A motor raises and lowers a robot's hoe through a pinion and a rack on the side of the hoe's ram. This part holds the motor. Datum: the motor shaft's axis.
- Fixing: a spacer block with two M6 bolts through it, 43.3 mm behind the axis, 13 and 40 mm below it. The block's face is 28 mm outboard of the ram's side. It spans 26 to 58 mm behind the axis and 1 to 52 mm below it.
- Motor: face 60 mm square, pilot 38.1 mm, four M4 screws on a 47.14 mm square, put in from the motor's side. It weighs 2.2 kg and is 170 mm long.
- The pinion, 30 mm across, is already on the shaft when the motor goes in.
- The shaft is 35 mm long and must reach to within 5 mm of the ram's side.
- Rack force: 320 N at peak, vertical, 13.5 mm ahead of the axis. The 20° teeth also push the pinion straight back with 116 N.
- Dust and damp; 20 a year.

The motor's face and the spacer are parallel, so a flat plate is enough. I cut it by laser from 9.53 mm 6061-T6, then bore the pilot, drill and anodise.

The motor's shaft sets both limits of the thickness: below 7 mm it would strike the ram, and above 12 mm it ends too far from it. M4 threads in aluminium want only 6 mm or so. At 9.53 mm the shaft ends 2.5 mm from the ram, and the plate stays stiff under the overhung motor.

The pilot hole is 38.4 mm, so the 30 mm pinion passes through with the motor.

The rack's force acts 57 mm ahead of the bolts: 320 × 0.057 = 18 N m. The teeth's push of 116 N acts 26.5 mm above the bolts' middle, and adds 3 N m when the hoe is pressed down. Over the bolts' 27 mm spacing, with the direct shares, that is about 860 N on the upper M6, which clamping friction can hold: 6 kN of clamp at a friction of 0.15 gives 900 N.

The outline is an L. One arm covers the spacer, the other reaches 33 mm round the motor's axis, so the whole motor face is backed up.

The part in OpenSCAD (millimetres):

```openscad
// Lift motor plate.
//
// Drawn where it sits in the robot, z up: the motor's axis runs along y at x = 95.28, z = 780, and the bolts lie on its -x side.
// The plate bears on the spacer at y = -59.75; outboard is -y.

$fn = 96;

PLATE_T = 9.53;
CLEAR_M6 = 6.6;  // ISO 273 medium
GUIDE_H = 28;
STEPPER_PILOT = 38.1;
STEPPER_HOLES = 47.14;
CARRIAGE_X = GUIDE_H + PLATE_T;
COLUMN_T = 31.75;
RAM_X = CARRIAGE_X + COLUMN_T + GUIDE_H;
RAM_W = 63.5;
Z_MOTOR = [RAM_X - 2, 780];
LIFT_BOLTS = [[52, 740], [52, 767]];
LIFT_SPACER = [728, 778.8];

// Sketch in (x, z), growing toward -y.
module at_y(y) {
    translate([0, y, 0]) rotate([90, 0, 0]) children();
}

function corners(a, b, centre = [0, 0]) =
    [for (i = [-1, 1], j = [-1, 1]) centre + [i * a / 2, j * b / 2]];

module holes(points, d) {
    for (p = points) translate(p) circle(d = d);
}

// Rounds inner and outer corners alike.
module outline(points, r) {
    offset(r = r) offset(r = -2 * r) offset(delta = r) polygon(points);
}

module stepper_seat(centre) {
    holes([centre], STEPPER_PILOT + 0.3);
    holes(corners(STEPPER_HOLES, STEPPER_HOLES, centre), 4);
}

x = Z_MOTOR[0];
z = Z_MOTOR[1];
low = LIFT_SPACER[0];
high = LIFT_SPACER[1];
shape = [
    [CARRIAGE_X, low], [x + 33, low], [x + 33, z + 33],
    [x - 33, z + 33], [x - 33, high], [CARRIAGE_X, high]
];

at_y(-RAM_W / 2 - GUIDE_H)
    linear_extrude(height = PLATE_T)
        difference() {
            outline(shape, 4);
            stepper_seat(Z_MOTOR);
            holes(LIFT_BOLTS, CLEAR_M6);
        }
```
